Design the cover that holds a cart's folding carry handle to its front wall. The handle is a loop of 8 mm steel rod. Its two ends point towards each other and turn in this part, over a flat base plate; the rod's axis is 4.2 mm above that plate.

From the centre, along the axis: the loop's arms leave at 61 mm to each side and hang down at rest. They must stop at about 90 degrees, standing straight out. A return spring, 10.7 mm across, sits on the rod from 9.5 to 21.5 mm on one side. It dips into a window in the base plate, 48 mm along the axis by 12 mm across it, centred on both.

Rivets of 3 mm are fixed by the wall: five at 27 mm pitch, 17 mm above the axis, and five at 23 mm pitch, 17 mm below. A tool rack begins 73 mm to the left.

Lifting the cart pulls 220 N straight out from the wall. Rain is certain. 10,000 a year.

Bearing, spring housing and stop can all be pressed into one sheet: 1.2 mm DC01, formed, trimmed and pierced, then zinc plated. It measures 133 x 45 mm.

A channel runs along the axis with a 5.6 mm inside radius, which clears the spring. At 33.5 mm to each side it narrows to 4.2 mm for a length of 11 mm; these are the bearings, with 0.2 mm round the rod. Ramps 5 mm long lead from one radius to the other, so the sheet is not torn in forming.

The flat margins carry the ten rivets. Shared evenly, 220 N is 22 N each.

Beyond 53 mm from the centre, everything lower than 4.1 mm above the axis is cut away. The arms can hang down there, and when lifted they meet the edge of the channel that is left, at about 89 degrees. No separate stop is needed.

The part in CadQuery (millimetres):

```python
"""Carry plate. The ends are cut back for the loop's arms, which stop on what is left of the channel."""

import cadquery as cq

RIVET_HOLE = 3.3
CARRY_LENGTH = 133
CARRY_HEIGHT = 45
CARRY_SHEET = 1.2
BEARING_R, CHANNEL_R, CHANNEL_FOOT_R, CHANNEL_HALF = 4.2, 5.6, 2, 53
BEARING_X, BEARING_LENGTH, BEARING_RAMP = 33.5, 11, 5
CARRY_RIVETS = [(k * pitch, y) for pitch, y in ((27, 17), (23, -17)) for k in range(-2, 3)]
LOOP_WIRE = 8
SIDES = (-1, 1)


def carry_section(x, r, height):
    """The sheet's closed outline across the channel at x, with r inside the channel."""
    t = CARRY_SHEET
    bend = t + CHANNEL_FOOT_R
    foot = r + bend
    return (
        cq.Workplane("YZ", origin=(x, 0, 0))
        .moveTo(-height / 2, 0)
        .lineTo(-foot, 0)
        .tangentArcPoint((-r, bend), relative=False)
        .lineTo(-r, BEARING_R)
        .tangentArcPoint((r, BEARING_R), relative=False)
        .lineTo(r, bend)
        .tangentArcPoint((foot, 0), relative=False)
        .lineTo(height / 2, 0)
        .lineTo(height / 2, t)
        .lineTo(foot, t)
        .tangentArcPoint((r + t, bend), relative=False)
        .lineTo(r + t, BEARING_R)
        .tangentArcPoint((-r - t, BEARING_R), relative=False)
        .lineTo(-r - t, bend)
        .tangentArcPoint((-foot, t), relative=False)
        .lineTo(-height / 2, t)
        .close()
        .val()
    )


def carry_form(length, height):
    """The pressed sheet: a channel along x that narrows to two bearings for the loop."""
    near, far = BEARING_X - BEARING_LENGTH / 2, BEARING_X + BEARING_LENGTH / 2
    half = [(near - BEARING_RAMP, CHANNEL_R), (near, BEARING_R), (far, BEARING_R), (far + BEARING_RAMP, CHANNEL_R), (length / 2, CHANNEL_R)]
    sections = [carry_section(x, r, height) for x, r in [(-x, r) for x, r in reversed(half)] + half]
    return cq.Workplane(obj=cq.Solid.makeLoft(sections, True))


outline = (
    cq.Workplane("XY")
    .rect(CARRY_LENGTH, CARRY_HEIGHT)
    .extrude(3 * CHANNEL_R, both=True)
    .edges("|Z")
    .fillet(5)
)
arms = (
    cq.Workplane("XY")
    .pushPoints([(s * (CHANNEL_HALF + 15), LOOP_WIRE / 2 + 0.1 - CARRY_HEIGHT / 2) for s in SIDES])
    .rect(30, CARRY_HEIGHT)
    .extrude(3 * CHANNEL_R, both=True)
    .edges("|Z")
    .fillet(2)
)
rivets = (
    cq.Workplane("XY")
    .pushPoints(CARRY_RIVETS)
    .circle(RIVET_HOLE / 2)
    .extrude(3 * CHANNEL_R, both=True)
)

plate = carry_form(CARRY_LENGTH + 2, CARRY_HEIGHT + 2).intersect(outline).cut(arms).cut(rivets)

result = plate
```
